Three motor controllers, a converter and a contactor, 3 kg in all, must be mounted in an aluminium box on a sprayer and pass 70 W of heat into its back. The box is 354 × 294 mm inside, with corner columns that start 162 mm sideways and 132 mm up or down from the centre, and M6 bolts through its back at 160 sideways and 105 up and down hold it to the machine. From the centre, the units' 3 mm feet take M4 × 8 screws at −100, 0 and 100 across, 3 and 121 up; at 20 across, 40 and 104 down; and at 115 across, 46 and 110 down; 60 sets a year are built.

The heat has to spread from the undersides of the controllers over the back of the box, so the part is a thick flat plate of aluminium 5052-H32. Steel would conduct it far worse.

The plate is 344 × 260 mm, which fills the box but stays 2 mm clear of the corner columns. Its back is left plain so that it can be bedded on heat-conducting silicone over its full area.

At 8 mm thick it takes threads directly. An M4 × 8 screw through a 3 mm foot enters 5 mm and stops 3 mm short of the box, so no nuts or screw ends spoil the contact. The outline is laser-cut, then the holes are drilled and ten of them tapped M4. Four 6.6 mm holes let the box's own bolts clamp the plate as well.

The model, in CadQuery:

```python
"""Power plate."""

import cadquery as cq

SIDES = (-1, 1)  # left, right
METRIC = {
    3: (0.5, 5.5, 2, 2.4, 4, 3.4),
    4: (0.7, 7, 2.8, 3.2, 5, 4.5),
    5: (0.8, 8, 3.5, 4.7, 6, 5.5),
    6: (1, 10, 4, 5.2, 7, 6.6),
    8: (1.25, 13, 5.3, 6.8, 9.2, 9),
    10: (1.5, 16, 6.4, 8.4, 11.4, 11),
    12: (1.75, 18, 7.5, 10.8, 14.4, 13.5),
    16: (2, 24, 10, 14.8, 19, 17.5),
}
CLEAR = {d: row[5] for d, row in METRIC.items()}
POST_Y = 160
CABINET_BOLTS = [(s * POST_Y, v) for s in SIDES for v in (-105, 105)]
PLATE_T = 8
CONTROLLER_U, CONTROLLER_V, CONTROLLER_EAR = (-100, 0, 100), 62, 59
CONVERTER_AT, CONTACTOR_AT, SMALL_EAR = (20, -72), (115, -78), 32

POWER_SCREWS = [(u, CONTROLLER_V + s * CONTROLLER_EAR) for u in CONTROLLER_U for s in SIDES]
POWER_SCREWS += [(u, v + s * SMALL_EAR) for u, v in (CONVERTER_AT, CONTACTOR_AT) for s in SIDES]

plate = (
    cq.Workplane("XY")
    .box(344, 260, PLATE_T, centered=(True, True, False))
    .edges("|Z")
    .fillet(5)
    .faces(">Z")
    .workplane(origin=(0, 0, 0))
    .pushPoints(CABINET_BOLTS)
    .hole(CLEAR[6])
    .pushPoints(POWER_SCREWS)
    .hole(4)
)

result = plate
```
